We need a plate to close the open far end of a slide's body, 400 a year. The body is 110 mm wide and 51.5 mm high. Heights z are from its underside and y from its centre line.

Four M4 threads, 12 mm deep, wait in the body's end: two in the base at y ±38, z 8, and two in the side covers at y ±48.5, z 45.5. The plate ties those covers to the base. A drive shaft ends 2 mm inside the body, at z 31. On top of the body lies a thin sealing strip whose cut end stops 1 mm short of the plate, under a clamp that reaches z 53.15.

There is no working load. Dust and adhesive drips reach this end, and fitters' sleeves brush past it, so nothing may stick out.

The plate is flat with four holes, so it is milled and drilled from 6061-T6 plate, faced to 6 mm and anodised.

Sleeves brush past, so the screws are countersunk. Each sink is 2.2 mm deep and leaves 3.8 mm of metal under the head. An M4 × 16 screw then reaches 10 mm into the 12 mm threads. The upper heads come within 2 mm of the plate's sides.

The outline follows the body's 110 mm width but stands 53 mm high, 1.5 mm above the body. This covers the strip's cut end and nearly all of the clamp's edge. The top corners have a 4 mm radius; the bottom ones stay square, like the body.

The inside face is plain. The shaft stops 2 mm short of it, so no recess is needed.

CAD program (build123d, mm):

```python
"""End plate."""

import math
from build123d import *

CLEAR = {2: 2.4, 3: 3.4, 4: 4.5, 5: 5.5}
SUNK_HEAD = 2.24  # ISO 10642, times the thread's diameter
BODY_W = 110
SIDE = BODY_W / 2
BASE_END_HOLES = [(y, 8) for y in (-38, 38)]
PORT_Y = 48.5
PORT_Z = 45.5
END_T, END_H, END_R = 6, 53, 4
DOWN = (Align.CENTER, Align.CENTER, Align.MAX)


def both(value):
    return (-value, value)


def grid(us, vs):
    return [(u, v) for u in us for v in vs]


PORTS = grid(both(PORT_Y), [PORT_Z])


def on_end(points, x, way):
    """Places (y, z) on a face that looks along x. A part's own x then points up."""
    return [Plane((x, y, z), x_dir=(0, 0, 1), z_dir=(way, 0, 0)).location for y, z in points]


def hole(places, d, depth, lead_in=0):
    with Locations(*places):
        Cylinder(d / 2, depth, align=DOWN, mode=Mode.SUBTRACT)
        if lead_in:
            Cone(d / 2, d / 2 + lead_in, lead_in, align=DOWN, mode=Mode.SUBTRACT)


def countersunk(places, size, depth):
    hole(places, CLEAR[size], depth, (SUNK_HEAD * size - CLEAR[size]) / 2)


def outline(corners, plane=Plane.XY):
    """A sketch through corners (u, v) or (u, v, radius), counter-clockwise."""
    with BuildSketch(plane) as sketch:
        Polygon(*[c[:2] for c in corners], align=None)
        for radius in sorted({c[2] for c in corners if len(c) > 2 and c[2]}):
            spots = [c[:2] for c in corners if c[2:] == (radius,)]
            fillet([v for v in sketch.vertices() if any(math.dist((v.X, v.Y), s) < 1e-6 for s in spots)], radius)
    return sketch.sketch


def mirrored(half):
    return half + [(-c[0], *c[1:]) for c in reversed(half)]


END_PLATE = mirrored([(SIDE, 0, 0), (SIDE, END_H, END_R)])

with BuildPart() as plate:
    extrude(outline(END_PLATE, Plane.YZ), END_T)
    countersunk(on_end(PORTS + BASE_END_HOLES, END_T, 1), 4, END_T)

result = plate.part
```
